Each suction pad of a plate lifter hangs from a bracket that an operator slides by hand along a crossarm 50 mm square with 8 mm corners, and this piece, 800 a year, is the bracket's upright body. Measured from the arm's axis, a cap plate lies on it at 42 above and a floor plate under it at 58 below, and four springs 30 across stand round it at the corners of a 100 mm square. It carries 1226 N from the pad and three times that without letting go, and screw heads 6 high under the arm must stop its slide.

The body has to surround the arm and join two plates 100 apart, so I take a hollow section, 75 x 75 x 4 in S235, saw it to 100 and mill a window for the arm in two opposite walls. Both windows are set from the same end stop, so the bracket hangs square.

Each window is 51 square, which leaves 0.5 a side on the arm. That slides by hand, and over the tube's 75 mm it lets the bracket tilt along the arm by less than 1°.

The bracket hangs on the upper edges of the windows. Above each there are 16.5 mm of wall, and even with the load at its middle and no help from the cap, this strip sees 613 N × 51 mm / 4 / 182 mm³ = 43 MPa. The 32.5 mm of wall below the windows run against the stop screws.

With its 6 mm corners the tube passes the four springs by about 5.

The model, in FreeCAD:

```python
"""Bracket tube. z = 0 is its lower end, on the floor plate; the arm runs along y, its axis at z = 58."""

import FreeCAD as App
import Part
from FreeCAD import Vector

PLAY = 0.5  # a side, round the arm in its windows
BEAM_H = 120
BEAM_Z = 315
BEAM_BOTTOM = BEAM_Z - BEAM_H / 2
ARM = 50
ARM_R = 8
SHOE_T = 10
SHOE_PLAY = 2.5
ARM_Z = BEAM_BOTTOM - SHOE_PLAY - SHOE_T - ARM / 2
LATCH_SEAT = 25  # from the top of the arm to the top of the cap plate
BRACKET_T = 8
BRACKET_TUBE, BRACKET_WALL, BRACKET_R, BRACKET_H = 75, 4, 6, 100
BRACKET_TOP = ARM_Z + ARM / 2 + LATCH_SEAT
BRACKET_Z = BRACKET_TOP - BRACKET_H - 2 * BRACKET_T
BRACKET_FLOOR = BRACKET_Z + BRACKET_T


def box_section(w, h, r, length, wall=0):
    section = Part.makeBox(w, h, length, Vector(-w / 2, -h / 2, 0))
    section = section.makeFillet(r, [e for e in section.Edges if e.BoundBox.ZLength > length / 2])
    if wall:
        section = section.cut(box_section(w - 2 * wall, h - 2 * wall, r - wall, length))
    return section


tube = box_section(BRACKET_TUBE, BRACKET_TUBE, BRACKET_R, BRACKET_H, BRACKET_WALL)
window = box_section(ARM + 2 * PLAY, ARM + 2 * PLAY, ARM_R, 2 * BRACKET_TUBE)
window.Placement = App.Placement(
    Vector(0, BRACKET_TUBE, ARM_Z - BRACKET_FLOOR), App.Rotation(Vector(1, 0, 0), 90)
)

result = tube.cut(window)
Part.show(result)
```
